The lower front skin of a cleanroom robot has to feel a collision: it moves 5 mm rearward on a beam glued inside it, 270 mm wide, between z 120 and 152. Coordinates start on the ground under the wheel axle's middle, with x sideways, y rearward and z up.

A scanner looks out above z 187. The cover over that slot has its nose at y -348 and creases at x ±201, y -310, and the shapes should match. Side covers overlap the ends; their front edges run from y -232 at z 58 to y -254 at z 187, with inner faces at x 231 to 233. Posts inside them begin at y -218, between z 121 and 151. Castors sweep circles of 57 mm radius about x ±145, y -250 at skirt height. Four sonar noses, 21.8 x 18.8 mm, look forward at x ±58 and ±88, z 74; the sonars are glued into the bumper, with these faces at y -331 and -327.5. Pushes reach about 100 N. Build 100 a year, with no large moulding tools.

A skin 600 mm round and only 129 mm high suits thermoforming: one 5 mm ABS sheet over a form, drawn to about 3 mm and trimmed on a router. It runs from z 58 to 187. The nose leans out from y -338 at the skirt to about -349 near the top, in line with the cover above.

The ends turn rearward as flanges that tuck 0.8 mm inside the side covers, so the bumper can slide without opening a gap. They stop at y -226, which leaves room behind them for the 5 mm stroke. Over its last 9 mm the top edge rolls inward by 4.5 mm and stiffens the lip under the slot.

A recess 7 mm deep surrounds the sonars, so that their faces stay behind the outer skin. The router cuts their four windows at 22 x 19 mm, 0.1 mm clear all round.

The part in CadQuery (millimetres):

```python
"""Bumper."""

import cadquery as cq
from math import atan2, cos, hypot, radians, sin, sqrt, tan

SKIRT_Z, COVER_TOP, COVER_WALL = 58, 374, 3
SLOT_LOW, SLOT_HIGH = 187, 227  # the scanner looks out between these heights
END_ROWS = [(SKIRT_Z, 338, 197, 301, 232), (120, 346, 200, 309, 247), (SLOT_LOW, 349.5, 202, 312, 254),
            (SLOT_HIGH, 348, 201, 310, 253), (300, 339, 199, 302, 243), (COVER_TOP, 325, 196, 289, 222)]
BUMPER_ROLL = [(SLOT_LOW - 9, 0), (SLOT_LOW - 4, 1.2), (SLOT_LOW, 4.5)]  # height, inset
TUCK_Y, TUCK_DRAFT = 219, 4
RECESS_DEPTH, RECESS_TOP, RECESS_HALF, RECESS_Y = 7, 94, 116, 328
SONAR_X = 73
SONAR_PITCH = 30
SONAR_Z = 74
SONAR_W = 22
SONAR_H = 19
CROWN_X, CROWN_R = 250, 2400  # the side covers are cut from a sphere
DISC_Z = 207
BUMP = 5
Z = cq.Vector(0, 0, 1)


def polar(r, angle, z=0):
    return cq.Vector(r * cos(radians(angle)), r * sin(radians(angle)), z)


def both_sides(points):
    """A half outline and its mirror image in x."""
    return [*points, *((-x, y) for x, y in reversed(points))]


def crown(r, inset=0):
    """x of the side cover at r from its middle, which lies at y 0, z DISC_Z."""
    return CROWN_X - CROWN_R + sqrt((CROWN_R - inset) ** 2 - r * r)


def end_row(z):
    """Nose, crease and corner at any height, on a smooth curve through END_ROWS."""
    def weight(row):
        w = 1
        for other in END_ROWS:
            w *= 1 if other is row else (z - other[0]) / (row[0] - other[0])
        return w
    return [sum(weight(row) * row[i] for row in END_ROWS) for i in range(1, 5)]


def end_plan(z, inset=0):
    """Half the front in plan, inset from the skin: nose, crease, and the corner where a flange tucks behind the side cover."""
    nose, crease_x, crease_y, corner_y = end_row(z)
    crease = cq.Vector(crease_x, -crease_y, z)
    corner = cq.Vector(crown(hypot(corner_y, z - DISC_Z), COVER_WALL) - 0.8, -corner_y, z)
    turn = 2 * atan2(nose - crease_y, crease_x)
    arc_in = cq.Vector(-sin(turn), cos(turn), 0)
    facet_in = Z.cross(corner - crease).normalized()
    flange_in = polar(1, 180 - TUCK_DRAFT)
    crease, corner = (p + (way + facet_in) * (inset / (1 + way.dot(facet_in)))
                      for p, way in ((crease, arc_in), (corner, flange_in)))
    return cq.Vector(0, inset - nose, z), crease, corner


def end_wire(z, inset, back):
    nose, crease, corner = end_plan(z, inset)
    left = [crease, corner, cq.Vector(corner.x + (back - corner.y) * tan(radians(TUCK_DRAFT)), back, z)]
    right = [cq.Vector(-p.x, p.y, z) for p in reversed(left)]
    points = left + right
    return cq.Wire.assembleEdges([
        cq.Edge.makeThreePointArc(right[-1], nose, crease),
        *(cq.Edge.makeLine(a, b) for a, b in zip(points, points[1:])),
    ])


def end_body(low, high, inset=0, rolled=False):
    """All that lies behind the front skin, inset from it. Each deeper body reaches further back."""
    back, top = inset - 210, BUMPER_ROLL[0][0] if rolled else high
    body = cq.Workplane(obj=cq.Solid.makeLoft([end_wire(low + (top - low) * k / 6, inset, back) for k in range(7)]))
    if rolled:
        rows = [end_wire(z, inset * (1 + sqrt(more) / 7) + more, back) for z, more in BUMPER_ROLL]
        body = body.union(cq.Workplane(obj=cq.Solid.makeLoft(rows, True)))
    return body


def sonar_recess(inset):
    """What the recess takes out of a body that is inset so far."""
    def edge(out):
        half, top = RECESS_HALF + 1.6 * out + 1.7 * inset, RECESS_TOP + out + 1.41 * inset
        points = both_sides([(half + 0.3 * top, 0), (half, top)])
        sketch = cq.Sketch().polygon([*points, points[0]]).vertices().fillet(14 + 0.7 * inset).reset()
        return sketch.moved(cq.Location(cq.Vector(0, 0, RECESS_Y + out)))
    return (
        cq.Workplane("XZ")
        .placeSketch(edge(26), edge(-22))
        .loft()
        .cut(end_body(SKIRT_Z - 6, RECESS_TOP + 34, RECESS_DEPTH + inset))
    )


def sonar_windows():
    return [(s * SONAR_X + t * SONAR_PITCH / 2, SONAR_Z) for s in (1, -1) for t in (1, -1)]


room = end_body(SKIRT_Z, SLOT_LOW, COVER_WALL, rolled=True).cut(sonar_recess(COVER_WALL))
front = cq.Workplane("XZ").workplane(offset=TUCK_Y + BUMP + 2).rect(800, 800).extrude(200)
windows = (
    cq.Workplane("XZ")
    .pushPoints(sonar_windows())
    .rect(SONAR_W, SONAR_H)
    .extrude(360)
    .edges("|Y")
    .fillet(4)
)

cover = (
    end_body(SKIRT_Z, SLOT_LOW, rolled=True)
    .cut(room)
    .intersect(front)
    .cut(sonar_recess(0))
    .cut(windows)
)

result = cover
```
